The front body of a splash-proof 400 V plug enters the socket and carries everything else, 200,000 a year. Depths count from its rim, angles anticlockwise from the key, seen from the cable: shroud 49.5 mm outside, at least 42.8 inside, 37 deep; key 6 wide, 4.1 high; four pins 90 degrees apart on a 21.5 circle, earth at 150, each with a shoulder of 8.5 (earth 9) by 1, a knurl of 7.2 (7.7) as turned, to 43.5, a barrel of 7 (7.5) to 57 (61.5), an M3.5 side screw at 52.5 (earth a second at 58.8) and 50 N either way. The housing turns on by 48 degrees, seats at 39, pulls with 150 N on ledges at 42.83, at 90, 180 and 270 degrees between radii 24.6 and 26.2, and seals with a 22.7 mm radius tongue at 47.4 to 49.4; a latch at 270 presses in by a peg 2.4 x 2.8 x 4.5.

Live parts, a precise socket face and many small features in one piece call for injection moulding in flame-retardant PA6 V0.

The floor is 2.2 mm thick, with recesses that let the pins' shoulders lie flush and push on solid plastic. Each seat is 0.09 mm smaller than its pin as turned, and the knurl's crests add about 0.3. The boss behind it ends in a half-round saddle at 52.5 mm, so the side screw also stops its pin from pulling forward. Walls round each terminal, 1.3 mm thick at the floor, lengthen the path between poles and open to the rear for the mould's core.

Behind the flange stands an unbroken collar, 1.8 mm thick at its root, whose mouth takes the sealing tongue. Lugs outside it reach radius 25.9 and start at 42.8 mm, 0.03 tight on the ledges; ramps 0.5 mm high lead them in. The latch's pocket opens only outward, so splashes entering it stay outside the seal. The key is cored against sink.

CAD program (build123d, mm):

```python
"""Front body. z runs from the rim toward the cable; angles count from x, which lies 90 degrees past the key,
so the key is at 270. The z of latch and window counts from the flange's rear, JOINT_Z."""

from math import cos, radians, sin, tan
from build123d import *

DRAFT = 0.6
SLOPE = tan(radians(DRAFT))
PLAY = 0.2
RELIEF = 0.25  # height of the marks
SHROUD_R, SHROUD_BORE_R, SHROUD_DEPTH = 49.5 / 2, 42.8 / 2, 37
KEY_W, KEY_H = 6, 4.1
PIN_CIRCLE_R, PIN_SETBACK = 21.5 / 2, 1
EARTH_ANGLE = 60  # 1 h: 150 degrees from the key
BAND_L, WAIST_R, WAIST_END = 9, 23.4, 33
FLANGE_R, FLANGE_FACE_R, FLANGE_Z, JOINT_Z = 28.3, 26, 36, 39
NOSE_R, AXIS_HEIGHT = 5, 31
KEY_L = BAND_L - 0.4
KEY_CORE_W, KEY_CORE_L = 1.8, 5.4  # the key is cored from below against sink
PANEL_W, PANEL_END, PANEL_CORNER, PANEL_LINE = 30, 30.7, 3, 0.6
MARK_L, MARK_W = 6.5, 7
FLOOR_Z = 39.2  # rear of the floor
COLLAR_R, COLLAR_BORE_R, COLLAR_END = 24.4, 22.6, 49.3
GUARD_T, GUARD_OVER = 1.3, 3  # walls round the terminals
CHANNEL_W, CHANNEL_L = 6.4, 9
SCREW_SIDE, SCREW_FAN = 285, 48  # all screws are reached from one side
TWIST = 48
WINDOW_Z = 3.9
LUG_HALF = 9.5
LUGS = [(90, -LUG_HALF, LUG_HALF), (0, -13.5, 1.3), (180, 8, 18.3)]
LUG_R, LUG_L, RAMP_L, RAMP_H = 25.9, 3.6, 4.3, 0.5
LUG_Z = JOINT_Z + WINDOW_Z - 0.1  # 0.03 tight on the ledges, which draws the housing onto the flange
LATCH_SIDE, LATCH_Z, LATCH_END = 180, 0.5, 6.8
LEAF_R = 17
LEAF_END = 3.3
LEAF_L = 12
TOOTH_W = 4
TOOTH_SWING = 1.6
PEG_Y, PEG_W, PEG_L = 13.1, 2.4, 4.5
POCKET_R = 15.1
POCKET_T = 1.2
LEDGE_R = COLLAR_R + PLAY
LENGTH = 128
PHASE = dict(d=5, tip=1.8, shoulder=8.5, barrel=7, length=56, depth=10.5, screws=[51.5])
EARTH = dict(d=7, tip=1.5, shoulder=9, barrel=7.5, length=60.5, depth=11, screws=[51.5, 57.8])
SHOULDER_L = 1
KNURL_OVER = 0.2
KNURL_END = 42.5
TIGHT = 0.09  # of the seat as turned; the knurl's crests add about 0.3 and are drawn plain
SCREW_D = 3.5
POLES = [(pin, Rot(Z=EARTH_ANGLE + 90 * i) * Pos(PIN_CIRCLE_R, 0) * Rot(Z=SCREW_SIDE + fan - EARTH_ANGLE - 90 * i))
         for i, (pin, fan) in enumerate([(EARTH, SCREW_FAN), (PHASE, -SCREW_FAN), (PHASE, 0), (PHASE, 0)])]


def outline(*corners, on=Plane.XZ):
    """A face through corners (u, v) or (u, v, radius); by default the half section of a round piece."""
    with BuildSketch() as sketch:
        with BuildLine():
            Polyline([c[:2] for c in corners], close=True)
        make_face()
        for u, v, radius in (c for c in corners if len(c) == 3):
            fillet(sketch.vertices().sort_by_distance((u, v, 0))[0], radius)
    return on * sketch.face()


def side(angle, r=0):
    """The plane that faces outward at this angle, r from the axis; its y runs along the plug."""
    c, s = cos(radians(angle)), sin(radians(angle))
    return Plane((r * c, r * s, 0), x_dir=(-s, c, 0), z_dir=(c, s, 0))


def pad(face, inner, outer):
    """What a face on a side plane covers of the tube between two radii."""
    with BuildPart() as part:
        extrude(face, 2 * outer, dir=face.location.z_axis.direction)
        revolve(outline((inner, -1), (outer, -1), (outer, LENGTH), (inner, LENGTH)), mode=Mode.INTERSECT)
    return part.part


def drafted(face, length, angle=DRAFT):
    """A face drawn out along its plane's normal, its sides leaning in by the angle."""
    plane = Plane(face.center(), z_dir=face.location.z_axis.direction)
    with BuildPart() as part:
        extrude(face, length, dir=plane.z_dir)
        draft(part.faces().sort_by(Axis(plane.origin, plane.z_dir))[1:-1], plane, angle)
    return part.part


def keyhole(pin, grow):
    """The room round a barrel and its screws."""
    with BuildSketch() as sketch:
        Circle(pin["barrel"] / 2 + PLAY + grow)
        Rectangle(CHANNEL_L + (0 if grow else 0.5), CHANNEL_W + 2 * grow, align=(Align.MIN, Align.CENTER))
    return Pos(Z=FLOOR_Z) * sketch.face()


def latch_face(r, u0, u1, z0=LATCH_Z, z1=LEAF_END):
    """A rectangle square to the latch's tooth, r from the axis."""
    return outline((u0, z0), (u1, z0), (u1, z1), (u0, z1), on=side(0, r))


def latch_pocket():
    """The latch's room in the front body, open to the outside only: for the tooth, the leaf, its foot and the peg."""
    half, front, back = TOOTH_W / 2, LATCH_Z - PLAY, LEAF_END + PLAY
    with BuildPart() as pocket:
        room = outline((-half - TOOTH_SWING, front), (LEAF_L, front), (LEAF_L, back), (half + PLAY, back),
                       (half + PLAY, LATCH_END + PLAY), (-half - TOOTH_SWING, LATCH_END + PLAY), on=side(0, POCKET_R))
        add(drafted(room, LEDGE_R - POCKET_R, -DRAFT))
        add(drafted(latch_face(LEAF_R, LEAF_L - 1, PEG_Y + PEG_W), LEDGE_R - LEAF_R, -DRAFT))
        extrude(latch_face(LEAF_R, PEG_Y, PEG_Y + PEG_W), PEG_L + PLAY, dir=(-1, 0, 0))
    return Pos(Z=JOINT_Z) * Rot(Z=LATCH_SIDE) * pocket.part


collar_draft, seat_end = (COLLAR_END - FLOOR_Z) * SLOPE, PIN_SETBACK + KNURL_END
with BuildPart() as body:
    # Shroud, flange, floor and collar
    revolve(outline(
        (0, SHROUD_DEPTH), (SHROUD_BORE_R, SHROUD_DEPTH, 0.5), (SHROUD_BORE_R + SHROUD_DEPTH * SLOPE, 0),
        (SHROUD_R, 0, 0.8), (SHROUD_R, BAND_L, 0.8), (WAIST_R, BAND_L + 1), (WAIST_R, WAIST_END),
        (SHROUD_R, WAIST_END + 0.4, 0.6), (SHROUD_R, FLANGE_Z), (FLANGE_FACE_R, FLANGE_Z + 0.05),
        (FLANGE_R, FLANGE_Z + 0.8, 0.5), (FLANGE_R, JOINT_Z, 0.5), (COLLAR_R, JOINT_Z), (COLLAR_R, COLLAR_END, 0.5),
        (COLLAR_BORE_R + collar_draft, COLLAR_END), (COLLAR_BORE_R, FLOOR_Z, 0.5), (0, FLOOR_Z)))
    # Key on the band, nose on the flange
    key_top = SHROUD_R + KEY_H
    key = [(KEY_W / 2, -WAIST_R + 0.5), (KEY_W / 2, -key_top, KEY_W / 2 - 0.1)]
    extrude(outline(*key, *[(-u, *rest) for u, *rest in key[::-1]], on=Plane.XY), KEY_L, dir=(0, 0, 1))
    with BuildSketch(mode=Mode.PRIVATE) as coring:
        with Locations((0, KEY_L / 2)):
            SlotOverall(KEY_CORE_L, KEY_CORE_W, rotation=90)
    add(drafted(side(270, WAIST_R + 0.5) * coring.face(), KEY_W, -2), mode=Mode.SUBTRACT)
    with BuildSketch(Plane.XY.offset(FLANGE_Z + 0.5)):
        with Locations((0, NOSE_R - AXIS_HEIGHT)):
            Circle(NOSE_R)
        Circle(SHROUD_R, mode=Mode.SUBTRACT)
    extrude(amount=JOINT_Z - FLANGE_Z - 0.6)
    # Frame of the name panel, marks for shut and open
    with BuildSketch(mode=Mode.PRIVATE) as frame:
        with Locations((0, PANEL_END / 2)):
            RectangleRounded(PANEL_W, PANEL_END, PANEL_CORNER)
        offset(amount=-PANEL_LINE, mode=Mode.SUBTRACT)
        split(bisect_by=Plane.ZX.offset(BAND_L))
    add(pad(side(0) * frame.face(), WAIST_R - 0.5, WAIST_R + RELIEF))
    for angle in (90 - TWIST / 2, 90 + TWIST / 2):
        base = WAIST_END - MARK_L
        add(pad(outline((-MARK_W / 2, base), (MARK_W / 2, base), (0, WAIST_END - 0.2), on=side(angle)), WAIST_R - 0.5, WAIST_R + RELIEF))
    # Locking lugs, each led by a ramp
    for angle, u0, u1 in LUGS:
        knee = [(u1 - RAMP_L, LUG_Z + LUG_L), (u1 - RAMP_L, LUG_Z)]
        add(pad(outline(*knee, (u0, LUG_Z), (u0, LUG_Z + LUG_L), on=side(angle)), COLLAR_R - 0.5, LUG_R))
        add(pad(outline(*knee, (u1, LUG_Z + RAMP_H), (u1, LUG_Z + LUG_L), on=side(angle)), COLLAR_R - 0.5, LUG_R - PLAY))
    # Keyhole walls
    for pin, place in POLES:
        add(drafted(place * keyhole(pin, GUARD_T), PIN_SETBACK + pin["length"] + GUARD_OVER - FLOOR_Z))
        add(drafted(place * keyhole(pin, 0), 30, -DRAFT), mode=Mode.SUBTRACT)
    # Walls that shut the latch's pocket off from the wiring room
    for r, u0, u1, top in ((POCKET_R - POCKET_T, -TOOTH_W / 2 - TOOTH_SWING, TOOTH_W / 2, LATCH_END), (POCKET_R, 0, PEG_Y, LEAF_END),
                           (LEAF_R - PEG_L - PLAY, PEG_Y, PEG_Y + PEG_W, LEAF_END)):
        with BuildSketch(mode=Mode.PRIVATE) as bay:
            with Locations((r - POCKET_T, (u0 + u1) / 2)):
                RectangleRounded(COLLAR_R, u1 - u0 + 2 * (POCKET_T + PLAY), 0.8, align=(Align.MIN, Align.CENTER))
            Circle(COLLAR_R - 0.8, mode=Mode.INTERSECT)
        add(drafted(Pos(Z=FLOOR_Z) * Rot(Z=LATCH_SIDE) * bay.face(), JOINT_Z + top + PLAY + POCKET_T - FLOOR_Z))
    add(latch_pocket(), mode=Mode.SUBTRACT)
    # Bosses, with a recess for the pin's shoulder in front and a saddle for its screw behind
    for pin, place in POLES:
        boss, seat = pin["barrel"] / 2 + GUARD_T, (pin["barrel"] + KNURL_OVER - TIGHT) / 2
        recess, stop, top = (pin["shoulder"] + PLAY) / 2, SHROUD_DEPTH + SHOULDER_L, PIN_SETBACK + pin["screws"][0]
        with Locations(place * Pos(Z=FLOOR_Z)):
            Cone(boss + (top - FLOOR_Z) * SLOPE, boss, top - FLOOR_Z, align=(Align.CENTER, Align.CENTER, Align.MIN))
        hole = outline((0, FLANGE_Z), (recess, FLANGE_Z), (recess, stop), (seat, stop), (seat, seat_end), (seat + 0.08, seat_end + 0.2),
                       (seat + PLAY, top), (0, top))
        revolve(place * hole, place.z_axis, mode=Mode.SUBTRACT)
        with Locations(place * Pos(Z=top) * Rot(Y=90)):
            Cylinder((SCREW_D + PLAY) / 2, boss + 1, align=(Align.CENTER, Align.CENTER, Align.MIN), mode=Mode.SUBTRACT)

result = body.part
```
